Background: a gimbal's camera hangs between two side arms. This part joins them at the rear and is turned by the roll motor.

Datum: the roll axis and this part's rear face; x is across, forward is ahead.

- Roll shaft: 25 mm across, enters the rear face by 1 mm, four M3 threads on an 18 mm circle. Leads come through its 9 mm bore.
- Side arms: flat inner faces at x = 82 and x = −114 mm, each 24 mm high. On each end, 8 mm ahead of the datum face, two M3 screws at ±7.5 mm height. Two 3 mm dowels, at 13 mm ahead and −9 mm height and at 3 mm ahead and 9 mm height.
- Leads go on to both arms through 8 mm bushes, 10 mm ahead of the face.
- The camera's cross axis lies 122 mm ahead; in a hard landing 40 N act there, side arms and tilt motor included.
- The two arms must stay in line.
- 50 needed yearly.

Twist is the main load. With the load balanced about the roll axis, the nearer end takes 40 × 114 / 196 = 23 N, 114 mm ahead of the bar's middle: 2.7 N m. I mill the bar from 6061 flat, 196 × 24 × 16 mm, and hollow it from the front for the leads.

The duct is 11 mm deep, so a 5 mm back wall stays, with 2 mm walls above and below. Taken as an open channel, the back wall sees about 13 MPa from the twist. The duct stops 12 mm from each end, which leaves solid blocks for the M3 threads, the dowels and an 8 mm lead hole.

A recess of 25.05 mm, 1 mm deep, centres the roll shaft, and its four screws go in from the front through the open duct. A thin lid then covers duct and screws; two small bosses in the duct take its M2 screws. The dowel holes are 2.98 mm, so the pins stay in the bar when an arm comes off.

The part in build123d (millimetres):

```python
"""Yoke bar. The roll axis is the line x = z = 0; the rear face lies at y = 72, forward is -y and up is +z."""

import math
from build123d import *

PITCH = {2: 0.4, 2.5: 0.45, 3: 0.5, 4: 0.7}
CLEAR = {2: 2.4, 2.5: 2.9, 3: 3.4, 4: 4.5}
DOWEL_GRIP = 0.02
DOWEL_D, DOWEL_L, DOWEL_IN = 3, 8, 4  # pressed so far into one piece, a push fit in the other
DOWEL_TIGHT = DOWEL_D - DOWEL_GRIP
DOWEL_DEPTH = DOWEL_L - DOWEL_IN + 1
OUTPUT_PCD = 18
PILOT = 1
SHAFT_BORE = 9
OUTPUT_PILOT_D = 25.05
ROLL_Y = 71
YOKE_H = 24
BAR_T = 16
BAR_LEFT = -114
BAR_RIGHT = 82
YOKE_SCREW_Z = 7.5
BAR_BACK = ROLL_Y + PILOT
BAR_Y, BAR_LID_SCREWS = BAR_BACK - BAR_T / 2, [(-84, 7.5), (52, -7.5)]
BAR_DUCT = 11
BAR_END = 12
YOKE_LEAD_D = 8
BAR_DOWELS = [(BAR_Y - 5, -9), (BAR_Y + 5, 9)]
HANG = (Align.CENTER, Align.CENTER, Align.MAX)
UP = (0, 0, 1)
RIGHT = (1, 0, 0)
LEFT = (-1, 0, 0)
AFT = (0, 1, 0)
FORE = (0, -1, 0)


def polar(r, angle):
    return r * math.cos(math.radians(angle)), r * math.sin(math.radians(angle))


def bolt_circle(d, count, first=45):
    return [polar(d / 2, first + k * 360 / count) for k in range(count)]


def spots(points, level, out=UP):
    """Places on the face at that level which looks toward out; the points give the two other coordinates."""
    axis = [abs(v) for v in out].index(1)
    return [Plane((*p[:axis], level, *p[axis:]), z_dir=out).location for p in points]


def drilled(places, d, depth):
    with Locations(*places):
        Cylinder(d / 2, depth, align=HANG, mode=Mode.SUBTRACT)


def tapped(places, size, depth, blind=True):
    drilled(places, size, depth)
    if blind:
        drilled(places, size - PITCH[size], depth + 2 * PITCH[size])


def block(x, y, z, mode=Mode.ADD):
    with Locations((sum(x) / 2, sum(y) / 2, sum(z) / 2)):
        Box(abs(x[1] - x[0]), abs(y[1] - y[0]), abs(z[1] - z[0]), mode=mode)


def across(width):
    return -width / 2, width / 2


OUTPUT_SCREWS = bolt_circle(OUTPUT_PCD, 4)
YOKE_LEAD_Y = BAR_Y - 2

front = BAR_BACK - BAR_T
with BuildPart() as bar:
    block((BAR_LEFT, BAR_RIGHT), (front, BAR_BACK), across(YOKE_H))
    with BuildSketch(Plane.XZ.offset(-front)) as duct:
        with Locations(((BAR_LEFT + BAR_RIGHT) / 2, 0)):
            Rectangle(BAR_RIGHT - BAR_LEFT - 2 * BAR_END, YOKE_H - 4)
        with Locations(*BAR_LID_SCREWS):
            Circle(3.5, mode=Mode.SUBTRACT)
        fillet([v for v in duct.vertices() if abs(abs(v.Y) - YOKE_H / 2 + 2) < 0.01], 3.1)
    extrude(amount=-BAR_DUCT, mode=Mode.SUBTRACT)
    drilled(spots([(0, 0)], BAR_BACK, AFT), OUTPUT_PILOT_D, PILOT)
    drilled(spots([(0, 0)], BAR_BACK, AFT), SHAFT_BORE, BAR_T)
    drilled(spots(OUTPUT_SCREWS, BAR_BACK, AFT), CLEAR[3], BAR_T)
    tapped(spots(BAR_LID_SCREWS, front, FORE), 2, 5)
    for end, out in ((BAR_LEFT, LEFT), (BAR_RIGHT, RIGHT)):
        tapped(spots([(BAR_Y, -YOKE_SCREW_Z), (BAR_Y, YOKE_SCREW_Z)], end, out), 3, 8)
        drilled(spots([(YOKE_LEAD_Y, 0)], end, out), YOKE_LEAD_D, BAR_END + 2)
        drilled(spots(BAR_DOWELS, end, out), DOWEL_TIGHT, DOWEL_DEPTH)

result = bar.part
```
